Bearing support for a heavy hinged cover on an outdoor dock. Each of two hinges needs a pair: 480 a year.

- Datum: the mounting plate's top, under the hinge axis; y along the axis.
- The axis is 70 mm up. The 16 mm pin runs in a bought polymer bush, 18 mm outside and 17 mm long, with a 1 mm flange toward the middle.
- A lever 20 mm wide turns between the pair, with 0.2 mm play each side.
- An actuator pushes the lever at y = 16 with up to 2500 N, at up to 55 degrees from upright, square to y.
- The plate has M6 threads at x = ±27, y = ±21.2.
- A slot in the plate reaches out to y = ±11. On one side it reaches y = 33 where x is below -40.
- Side walls stand at y = ±36.

The push is off centre, so the nearer support takes (21.2 + 16) / 42.4 = 88% of it, or 2200 N. Up to 1800 N of that is level and tries to bend the block over.

It is milled from 6061: a foot 72 x 12 mm, and an upright 30 mm wide with a round head. At the foot's top the level force gives 1800 x 58 = 104 N m. Over a 30 x 20 section, 3000 mm³, that is 35 MPa. Fillets of 6 mm ease the corner.

The 20 mm thickness covers the 17 mm bush and keeps the block between slot and side wall. The foot ends at x = ±36, 4 mm short of the slot's wide part. Six millimetres of metal surround the bush, and a 0.4 mm chamfer leads it in. Two plain holes take the M6 screws from above.

CAD program (CadQuery, mm):

```python
"""Shell pillow."""

import cadquery as cq

TOP_Z = 1000
PLATE_T = 15
PLATE_Z = TOP_Z + PLATE_T
SHELL_PIVOT = (262, 1085)
BUSH_D = 18
LEAD_IN = 0.4
PILLOW_L, PILLOW_W, PILLOW_BASE, PILLOW_R, PILLOW_SCREW = 72, 20, 12, 15, 27
CLEAR = {3: 3.4, 4: 4.5, 5: 5.5, 6: 6.6, 8: 9, 10: 11, 20: 21}


def pillow(height):
    """Bearing block with its bore on z; y is up."""
    shoulder = PILLOW_BASE - height
    block = (
        cq.Workplane("XY")
        .moveTo(-PILLOW_L / 2, -height)
        .lineTo(PILLOW_L / 2, -height)
        .lineTo(PILLOW_L / 2, shoulder)
        .lineTo(PILLOW_R, shoulder)
        .lineTo(PILLOW_R, 0)
        .threePointArc((0, PILLOW_R), (-PILLOW_R, 0))
        .lineTo(-PILLOW_R, shoulder)
        .lineTo(-PILLOW_L / 2, shoulder)
        .close()
        .extrude(PILLOW_W / 2, both=True)
    )
    block = (
        block.edges("|Z")
        .edges(cq.selectors.BoxSelector((-PILLOW_SCREW, shoulder - 1, -1), (PILLOW_SCREW, shoulder + 1, 1)))
        .fillet(6)
    )
    block = block.faces(">Z").workplane(origin=(0, 0, 0)).hole(BUSH_D)
    block = block.edges("%CIRCLE").filter(lambda e: abs(e.radius() - BUSH_D / 2) < 0.01).chamfer(LEAD_IN)
    return (
        block.faces("<Y")
        .workplane(origin=(0, -height, 0))
        .pushPoints([(-PILLOW_SCREW, 0), (PILLOW_SCREW, 0)])
        .hole(CLEAR[6], PILLOW_BASE)
    )


def make_shell_pillow():
    return pillow(SHELL_PIVOT[1] - PLATE_Z)


result = make_shell_pillow()
```
